A miter saw's vise presses boards onto the table through a foot that must swivel on the end of its screw and leave no dents in softwood. The screw ends in a flat 10 mm shoulder with a 5 mm spigot, 7.5 mm long, below it; a push-on washer, 11.5 mm across and 1.3 mm thick, grips the spigot and must stay clear of the wood. The hand can raise about 1,000 N, the fence's face is 50 mm from the screw's axis, and 30,000 are needed a year for use in dust and damp.

The force has to spread, and the spigot's end has to stay off the board. I make a dished foot 48 mm across that touches only on a rim between 41 and 48 mm. That is 489 mm², so 1,000 N presses with 2 MPa, which softwood bears.

The pad is 13 mm high with a 4 mm floor at the top, where the screw's shoulder pushes. The 5.3 mm hole lets the spigot swivel. Below the floor a 14 mm recess takes the washer, and the spigot ends 5.5 mm above the wood.

Zinc die casting forms the dish, recess and hole in one shot, with a skirt about 2.5 mm thick, and at this volume leaves nothing to machine. Chrome plating keeps damp off it.

The part in CadQuery (millimetres):

```python
"""Vise pad."""

import cadquery as cq

VISE_PAD_H = 13
VISE_SPIGOT, VISE_FLOOR = (5, 7.5), 4  # a push-on washer keeps the pad on the spigot

h, r = VISE_PAD_H, VISE_SPIGOT[0] / 2 + 0.15

profile = (
    cq.Sketch()
    .polygon([
        (r, h), (8, h), (10.5, 7), (23.5, 3), (24, 0), (20.5, 0), (20.3, 1.6),
        (7.2, 5.3), (7, h - VISE_FLOOR), (r + 0.1, h - VISE_FLOOR), (r, h),
    ])
    .vertices(cq.selectors.NearestToPointSelector((8, h, 0))).fillet(1).reset()
    .vertices(cq.selectors.NearestToPointSelector((10.5, 7, 0))).fillet(5).reset()
    .vertices(cq.selectors.NearestToPointSelector((23.5, 3, 0))).fillet(1.5).reset()
)

result = cq.Workplane("XZ").placeSketch(profile).revolve(360, (0, 0, 0), (0, 1, 0))
```
